This is the pin on which a robot's caster swivels. Take the top face of the fork's crown as datum: the crown is 5 mm of S355 plate, and its hole can be made to suit the pin. A sealed double-row bearing, 25 x 47 x 16 mm, has its inner ring from 1 to 17 mm above the datum; that ring is 32 mm across outside. The head round the bearing ends at 20.5 mm, and nothing may stand above it. The wheel's axle lies 69 mm below the datum and 38 mm behind the pin. It brings 1.3 kN upward and 1.4 kN backward at a sill, and the caster must stay on when the robot is lifted. The pin never has to leave the fork. Yearly need: 4,800.

The sill bends the pin with 1.3 x 38 + 1.4 x 70 = 147 Nm at the bearing's lower edge. A 25 mm journal has 1,534 mm³, so it sees 96 MPa before impact.

The pin is turned from S355, which welds to the crown without preheating. A 22 mm spigot fills the crown's thickness. Its 4 mm chamfer is welded full, all round and flush, so the joint carries 143,000 / (π x 11² x 4) = 94 MPa in shear before impact. The journal sits in a copper chill meanwhile, to keep the heat out of the bearing seat.

A collar of 30 mm, 1 mm high, spaces the crown from the bearing and touches only the inner ring. The journal is ground to 25 k5 for a press fit. Above the bearing a 23.9 mm groove takes a standard circlip, which carries the caster when the robot is lifted. The pin ends at 20 mm, inside the head.

The part in build123d (millimetres):

```python
"""Kingpin."""

from build123d import *

FORK_T = 5
FORK_Z = 126.5
SWIVEL_BEARING = (25, 47, 16)
HEAD_Z = 132.5


def outline(points, plane=Plane.XY, radius=0):
    """A polygon; a third number at a corner is its own radius."""
    clockwise = sum(a[0] * b[1] - b[0] * a[1] for a, b in zip(points, [*points[1:], points[0]])) < 0
    with BuildSketch(plane) as sketch:
        Polygon(*[p[:2] for p in points][::-1 if clockwise else 1], align=None)
        for p in points:
            if r := p[2] if len(p) > 2 else radius:
                fillet(sketch.vertices().sort_by_distance((*p[:2], 0))[0], r)
    return sketch.sketch


FORK_TOP = FORK_Z + FORK_T
KINGPIN_COLLAR, CLIP_GROOVE, CLIP_T = 30, 23.9, 1.2
KINGPIN_SPIGOT, WELD_CHAMFER = 22, 4  # the chamfer is welded full, all round and flush with the crown, with the journal in a copper chill
SWIVEL_TOP = HEAD_Z + SWIVEL_BEARING[2]


def kingpin_profile():
    """z = 0 is the top of the fork's crown. The journal is ground to 25 k5, with a groove for a DIN 471 clip."""
    spigot, journal, seat, top = KINGPIN_SPIGOT / 2, SWIVEL_BEARING[0] / 2 + 0.005, HEAD_Z - FORK_TOP, SWIVEL_TOP - FORK_TOP
    return [(0, top + 3), (journal - 0.6, top + 3), (journal, top + 2.4), (journal, top + CLIP_T + 0.1), (CLIP_GROOVE / 2, top + CLIP_T + 0.1), (CLIP_GROOVE / 2, top), (journal, top),
            (journal, seat), (KINGPIN_COLLAR / 2, seat), (KINGPIN_COLLAR / 2, 0), (spigot, 0), (spigot, WELD_CHAMFER - FORK_T), (spigot - WELD_CHAMFER, -FORK_T), (0, -FORK_T)]


profile = kingpin_profile()

with BuildPart() as part:
    revolve(outline(profile, Plane.XZ), Axis.Z)

result = part.part
```
